The left arm of a small chromed toy rider reaches from his shoulder to the dashboard and helps to hold him on. Use y aft of the craft's centre, z above the floor and x to port. The torso ends in a flat at x 5.6, with an oblong socket of 4.46 x 1.66 mm, cut right through the torso's 0.95 mm wall and lying fore and aft, at y -1.6, z 64.4. The dashboard's top is at z 58.3 near y -17; it is 6.9 mm wide from the middle at the top, with a rounded edge, and the arm is to be glued to it there. The craft may be lifted by the figure, 0.8 N in all. Yearly quantity 100,000.

Glue at the shoulder alone would leave the arm hanging free at the far end. I give it a second fixing: a 3.6 mm lug inside the wrist, cut to the dashboard's own surface so that it beds on the rounded edge. With the other arm and the feet, the figure then stands on four points.

At the shoulder the arm is cut flat at x 5.6 and has an oblong peg, 4.4 x 1.6 mm and 1.8 mm long. A round peg would let the arm swing and miss the dashboard.

It is an ABS injection moulding, ready for chrome. The shoulder's flat, the peg and the lug's bed are masked for that, and so are the torso's socket and its flat, but the flat only where the arm covers it, since it runs on in plain sight toward the leg: glue on chrome holds only as well as the film does, and some 0.02 mm of coating on both peg and socket would more than fill the 0.03 mm of play on each side. The arm is solid, up to about 5 mm thick, since it is too slim to core; some sink has to be watched for under the chrome. Pads at shoulder, elbow and cuff and three finger ridges give it detail, and a 1.8 mm hole through the fist makes it look like a grip.

The part in CadQuery (millimetres):

```python
"""Rider left arm."""

import math
import cadquery as cq

DRAFT = 1
FOOTBOARD = 38.5
SADDLE = [(-21.8, 57.8, 7.8, 6.4, 0.7), (-17, 58.3, 8.2, 6.9, 0.8), (-13.5, 55.4, 8.4, 7.2, 1.2)]  # y, top, half widths at foot and top, blend
SADDLE_EDGE = 1.7
TORSO_FLAT = 5.6  # arms and legs are mouldings of their own, on flat seats
SHOULDER_KEY = (-1.6, 64.4)
KEY = (4.4, 1.6)
KEY_ROOT = 7.2
PIN_L = 1.8
ARM = [(1.8, 63.8, 65.6, 6.7, 0.7), (1, 62, 67.4, 6.8, 1.9), (-1.2, 59.4, 68.2, 7.2, 2.4), (-3.8, 56.6, 67.6, 7.9, 2.4), (-6.2, 55, 64, 8.9, 2.2), (-8.8, 54.8, 60.6, 9.6, 2.2), (-12, 55.4, 60.2, 9.9, 2), (-15.4, 56.8, 60.4, 10.1, 1.7), (-17.6, 56.4, 61.8, 10.2, 2.3), (-20.4, 56.4, 62.2, 10.2, 2.4), (-22.4, 57.4, 61.6, 10.2, 1.8), (-23.2, 58.8, 60.2, 10.2, 0.7)]  # y, z from, z to, x of the middle, half thickness
ARM_PADS = [(7.3, -1.6, 64.8, 3, 2.9), (9.4, -7.8, 57.4, 2.8, 2.6), (10.2, -16.8, 58.9, 2.3, 2.4)]  # shoulder, elbow and cuff: x, y, z, radius, half width
WRIST_AT, WRIST_D, WRIST_X = (-16.8, 58.4), 3.6, (9.6, 3.4)  # a lug that is glued on the dash, so that the rider stands on four points
FIST_AT, FIST_D = (-19.8, 59.2), 1.8  # the hollow of the fist
FINGERS, FINGER_R = [(-20.6, 61.4), (-22, 60.7), (-22.4, 59.2)], 1.15


def lean(height, degrees=DRAFT):
    """How far a drafted face leans over that height."""
    return abs(height) * math.tan(math.radians(degrees))


def saddle_ring(y, top, foot, crown):
    """The control points of the rounded foot and crown, on the port side."""
    low, high = cq.Vector(foot, y, FOOTBOARD - 2), cq.Vector(crown, y, top)
    up, inward = (high - low).normalized(), cq.Vector(-1, 0, 0)
    return [low + inward * 0.5, low, low + up * 0.5, high - up * SADDLE_EDGE, high, high + inward * SADDLE_EDGE]


def saddle_section(ring):
    """The port half of a saddle section, closed along the middle."""
    bottom, top = cq.Vector(0, ring[0].y, ring[0].z), cq.Vector(0, ring[-1].y, ring[-1].z)
    spans = [[bottom, ring[0]], ring[:3], ring[2:4], ring[3:], [ring[-1], top], [top, bottom]]
    return cq.Wire.assembleEdges([cq.Edge.makeBezier(span) for span in spans])


def saddle_spine():
    """The port half of the tank, where the wrist rests on it."""

    def toward(a, b, length):
        share = length * len(a) / sum((q - p).Length for p, q in zip(a, b))
        return [p + (q - p) * share for p, q in zip(a, b)]

    before, ring, after = [saddle_ring(*row[:4]) for row in SADDLE]
    blend = SADDLE[1][-1]
    start, last = toward(ring, before, blend), toward(ring, after, blend)
    turn = []
    for k in range(7):
        t = k / 6
        turn.append([a * (1 - t) ** 2 + b * (2 * t * (1 - t)) + c * t ** 2 for a, b, c in zip(start, ring, last)])
    return cq.Workplane().newObject([
        cq.Solid.makeLoft([saddle_section(before), saddle_section(start)], True),
        cq.Solid.makeLoft([saddle_section(r) for r in turn]),
        cq.Solid.makeLoft([saddle_section(last), saddle_section(after)], True),
    ])


def oval(x, y, z, across, tall, start=180):
    """An ellipse whose half widths are across (along x) and tall, on the plane square to y."""
    turns = [math.radians(start + 360 * k / 16) for k in range(16)]
    points = [cq.Vector(x + across * math.cos(t), y, z - tall * math.sin(t)) for t in turns]
    return cq.Wire.assembleEdges([cq.Edge.makeSpline(points, periodic=True, parameters=list(range(17)))])


def globe(x, y, z, radius, half_width):
    """A ball that is flattened or drawn out along x."""
    arc = [(radius * math.cos(math.radians(a)), half_width * math.sin(math.radians(a))) for a in range(-84, 85, 21)]
    return (
        cq.Workplane(cq.Plane(origin=(x, y, z), xDir=(0, 0.8, -0.6), normal=(0, -0.6, -0.8)))
        .spline(arc)
        .lineTo(0, arc[-1][1])
        .lineTo(0, arc[0][1])
        .close()
        .revolve(360, (0, 0), (0, 1))
    )


arm = cq.Workplane(obj=cq.Solid.makeLoft([oval(x, y, (low + high) / 2, half, (high - low) / 2) for y, low, high, x, half in ARM]))
arm = arm.union(cq.Workplane().newObject([globe(*pad).val() for pad in ARM_PADS]))
arm = arm.union(cq.Workplane().newObject([globe(ARM[-2][-2], y, z, FINGER_R, ARM[-2][-1]).val() for y, z in FINGERS]))

# the flat seat on the torso
arm = arm.cut(cq.Workplane("YZ", origin=(TORSO_FLAT, -10, 60)).rect(60, 60).extrude(-10))

# a round peg, narrowing toward the dash
wrist_l = WRIST_X[0] - WRIST_X[1]
wrist = cq.Solid.makeCone(
    WRIST_D / 2, WRIST_D / 2 - lean(wrist_l), wrist_l, cq.Vector(WRIST_X[0], *WRIST_AT), cq.Vector(-1, 0, 0)
)
arm = arm.union(cq.Workplane(obj=wrist))

arm = arm.cut(cq.Workplane("YZ", origin=(TORSO_FLAT, *FIST_AT)).circle(FIST_D / 2).extrude(2 * TORSO_FLAT))

# an oblong peg along x
key = (
    cq.Workplane("YZ", origin=(TORSO_FLAT - PIN_L, *SHOULDER_KEY))
    .rect(*KEY)
    .extrude(KEY_ROOT - TORSO_FLAT + PIN_L)
    .edges("|X")
    .fillet(KEY[1] / 2 - 0.1)
)
arm = arm.union(key)

# only the lug reaches the saddle; its seat keeps the saddle's separate faces
arm = arm.cut(saddle_spine(), clean=False)

result = arm
```
